- Job: keep a loose round slider in its track on a robot's base. The turning part of the robot pushes the slider up to 50 mm either way.
- Datum: the track's floor, midway along, straight below the slider's axis.
- Slider: 41.9 mm across, axis 21 mm above the floor. A machined flat guides it 21.4 mm in front of the axis; the rear and top are open.
- Fixing: two M4 threads in the floor, 31.9 mm behind the axis and 68 mm each side of the middle.
- Room: 160 mm between the end lugs; the floor ends 39 mm behind the axis; the turning part's underside is 44 mm up.
- The pushing finger sweeps up to 6 mm behind the axis, from 13 mm above the floor upwards. Leave that free.
- Load: the slider's weight and rubbing only; blows run along its axis.
- Indoors, 400 a year.

The slider needs a wall behind it and something over it, but the finger's path must stay open. One bent strip does both. With no blow to carry, 2 mm DC01 sheet is enough, laser-cut, bent and powder-coated.

- The foot points backwards, so both M4 screws stay reachable with the slider in place.
- The wall stands 21.4 mm behind the slider's axis, as far as the flat in front. That leaves about 0.4 mm of play on each side.
- The top 12 mm lean forward at 45° and pass the slider with the same play, so it cannot climb out. The lip ends about 12 mm behind the axis, some 6 mm short of the finger.
- At 156 mm long, the strip covers the whole stroke and leaves 2 mm to each lug.
- The lip's corners are rounded 3 mm for the hands that renew the slider.

CAD program (CadQuery, mm):

```python
"""Slide keeper. Keeps the slider on the track's floor and against the flat in front of it.

The origin lies on the track's floor, midway along, 25.4 behind the slider's axis; x points forward, y along the track, z up."""

import math
import cadquery as cq

CLEAR = 4.5  # M4 screws


def polar(r, angle):
    return r * math.cos(math.radians(angle)), r * math.sin(math.radians(angle))


KEEPER_THICK, KEEPER_LENGTH, KEEPER_FOOT, KEEPER_WALL, KEEPER_LIP, KEEPER_SCREWS = 2, 156, 13, 25, 12, (-68, 68)
BEND = KEEPER_THICK  # inner radius of the bends
OUTER = BEND + KEEPER_THICK
LIP_ANGLE = 45
LIP_CORNER = 3

# the lip's bend: its axis, and where it starts from the wall and runs into the lip
wall_top = OUTER + KEEPER_WALL
lip_x, lip_z = polar(BEND, 180 - LIP_ANGLE)
lip_start = (OUTER + BEND + lip_x, wall_top + lip_z)

result = (
    cq.Workplane("XZ")
    .moveTo(-KEEPER_FOOT, 0)
    .lineTo(0, 0)
    .tangentArcPoint((OUTER, OUTER), relative=False)
    .lineTo(OUTER, wall_top)
    .tangentArcPoint(lip_start, relative=False)
    .polarLine(KEEPER_LIP, 90 - LIP_ANGLE)
    .polarLine(KEEPER_THICK, 180 - LIP_ANGLE)
    .polarLine(KEEPER_LIP, -90 - LIP_ANGLE)
    .tangentArcPoint((BEND, wall_top), relative=False)
    .lineTo(BEND, OUTER)
    .tangentArcPoint((0, KEEPER_THICK), relative=False)
    .lineTo(-KEEPER_FOOT, KEEPER_THICK)
    .close()
    .extrude(KEEPER_LENGTH / 2, both=True)
    # the lip's free corners
    .faces(">(1, 0, 1)")
    .edges("<Y or >Y")
    .fillet(LIP_CORNER)
    # screw holes in the foot
    .copyWorkplane(cq.Workplane("XY", origin=(0, 0, KEEPER_THICK)))
    .pushPoints([(-KEEPER_FOOT / 2, y) for y in KEEPER_SCREWS])
    .hole(CLEAR)
)
```
